A robot's camera head pans by walking round a fixed gear. Heights are from the top of the upper pan bearing.

1. The gear is fixed on a 20 mm aluminium spindle, which ends at 9 mm. A 12.6 mm bore through the spindle holds a slip ring.
2. It also has to hold down that bearing's inner ring, 20 mm inside and 23.8 mm outside.
3. The head's floor turns below, with its surface at 1 mm.
4. The pinion on the head's motor has module 1 and 24 teeth, 46 mm from the spindle's axis. It spans 1.5 to 9.5 mm.
5. Pan torque is 2.2 N m at most, at 60°/s.
6. The gears run in grease in a closed space. Mass at the top of a mast is unwelcome.
7. 30 a year.

With 24 teeth on the pinion and 46 mm between centres, this gear has 2 × 46 − 24 = 68 teeth and is 70 mm across.

Its load is small: 2.2/0.034 = 65 N at the teeth. Aluminium will do, and saves weight on the mast. I choose 7075-T6, left bare, because the teeth slide on the pinion and it is harder than 6061-T6.

The toothed disc is 7 mm thick and ends level with the spindle. Below it a collar, 2 mm high and 23.6 mm in diameter, presses on the bearing's inner ring only. It also lifts the teeth 1 mm clear of the turning floor.

A bore of 19.94 mm makes a press fit on the spindle, so no key or screw is needed. Six 14 mm holes lighten the disc. It is turned and bored, drilled, then hobbed, which needs no special tool at module 1.

The part in CadQuery (millimetres):

```python
"""Pan gear. z = 0 is the underside of the toothed disc, 2 mm above the top of the bearing."""

import math
import cadquery as cq

PAN_TEETH = 68


def polar(radius, degrees):
    return radius * math.cos(math.radians(degrees)), radius * math.sin(math.radians(degrees))


def gear_outline(module, teeth, backlash=0.12):
    """Involute teeth of 20 degrees, one of them on +x."""
    pitch = module * teeth / 2
    base, tip, root = pitch * math.cos(math.radians(20)), pitch + module, pitch - 1.25 * module

    def involute(r):
        a = math.acos(min(base / r, 1))
        return math.tan(a) - a

    def half(r):
        return math.degrees((math.pi * module / 2 - backlash) / (2 * pitch) + involute(pitch) - involute(r))

    low = max(base, root + 0.25 * module)
    flank = [(r, half(r)) for r in (low, (low + tip) / 2, tip)]
    foot = half(low) + math.degrees(0.15 * module / root)
    outline = cq.Workplane("XY").moveTo(*polar(root, -foot))
    for k in range(teeth):
        at = 360 * k / teeth
        rise, fall = [polar(r, at - h) for r, h in flank], [polar(r, at + h) for r, h in flank[::-1]]
        outline = (
            outline.lineTo(*rise[0])
            .threePointArc(rise[1], rise[2])
            .threePointArc(polar(tip, at), fall[0])
            .threePointArc(fall[1], fall[2])
            .lineTo(*polar(root, at + foot))
            .lineTo(*polar(root, at + 360 / teeth - foot))
        )
    return outline.close()


def make_pan_gear():
    return (
        gear_outline(1, PAN_TEETH, 0.1)
        .extrude(7)
        .union(cq.Workplane("XY").circle(11.8).extrude(-2))
        .faces(">Z")
        .workplane(origin=(0, 0, 7))
        .hole(19.94)
        .faces(">Z")
        .workplane(origin=(0, 0, 7))
        .polarArray(44 / 2, 0, 360, 6)
        .hole(14)
    )


result = make_pan_gear()
```
